Half of a grill's cooking surface rests on this frame. The other half mirrors it across the firebox's middle plane. Datum: the firebox's middle, at the level of its support ribs.

- Firebox walls at that level: 251 behind, 195 ahead, and a round end of radius 251 centred 120 out.
- Ribs that the frame lies on: at the front, 16 and 252 out, starting 166 ahead; at the back, 16 out from 222 behind and 105 out from 205 behind; at the round end, two that start 222 from its centre, 50 and 105 degrees round from the back.
- Cooking bars of 6 mm stainless rod are welded across the top, running front to back.
- Load: a 10 kg pan, 200 across, anywhere on the half.
- Up to 300 °C, fat, salt and scrubbing. It must lift out.
- 5,000 a year.

Rod suits a frame that must be scrubbed: it has no edges or pockets. I use 6 mm stainless 304, the same as the bars, so the two weld evenly.

The rod's centre line runs 4 mm from the middle plane, 184 ahead, 240 behind, and round the end at 240 radius. That lies on every rib and stays about 8 mm off the walls. The two halves end up 2 mm apart. The inner corners have 12 mm bends.

The front span, 236 mm between ribs, decides the strength. A pan at the front edge puts about 76 N there, spread over 200 mm: 76 × (236/4 - 200/8) / 21 mm³ is about 120 MPa. That is safe cold, but wants a test at 300 °C.

It is bent in one piece and butt welded in the straight inner side. Being flat, it serves the other half turned over.

CAD program (FreeCAD, mm):

```python
"""Grate frame. z = 0 is the rod's centre line, 3 mm above the ribs' level."""

import math

import FreeCAD as App
import Part
from FreeCAD import Vector

STRAIGHT = 240
ROD = 6
GRATE_R = 240
GRATE_FRONT = 184


def line(start, end):
    return Part.LineSegment(start, end).toShape()


def arc(start, middle, end):
    return Part.Arc(start, middle, end).toShape()


def grate_frame_path():
    x, corner = ROD / 2 + 1, 2 * ROD
    arc_x = STRAIGHT / 2

    # centre of the front right corner, tangent to the front and the big arc
    inner_r = GRATE_R - corner
    corner_y = corner - GRATE_FRONT
    corner_dx = math.sqrt(inner_r**2 - corner_y**2)
    scale = GRATE_R / inner_r

    points = [
        Vector(x, 0.2, 0),
        Vector(x, GRATE_R - corner, 0),
        Vector(x + corner, GRATE_R, 0),
        Vector(arc_x, GRATE_R, 0),
        Vector(arc_x + corner_dx * scale, corner_y * scale, 0),
        Vector(arc_x + corner_dx, -GRATE_FRONT, 0),
        Vector(x + corner, -GRATE_FRONT, 0),
        Vector(x, corner - GRATE_FRONT, 0),
        Vector(x, -0.2, 0),
    ]

    # points halfway round the corners
    k = corner * (1 - math.sqrt(0.5))
    back_left = Vector(x + k, GRATE_R - k, 0)
    front_left = Vector(x + k, k - GRATE_FRONT, 0)
    angle = (math.atan2(corner_y, corner_dx) - math.pi / 2) / 2
    front_right = Vector(
        arc_x + corner_dx + corner * math.cos(angle),
        corner_y + corner * math.sin(angle),
        0,
    )

    return Part.Wire([
        line(points[0], points[1]),
        arc(points[1], back_left, points[2]),
        line(points[2], points[3]),
        arc(points[3], Vector(arc_x + GRATE_R, 0, 0), points[4]),
        arc(points[4], front_right, points[5]),
        line(points[5], points[6]),
        arc(points[6], front_left, points[7]),
        line(points[7], points[8]),
    ])


path = grate_frame_path()
d = ROD

profile = Part.Wire([Part.makeCircle(d / 2, Vector(ROD / 2 + 1, 0.2, 0), Vector(0, 1, 0))])
result = path.makePipeShell([profile], True, False)
Part.show(result)
```
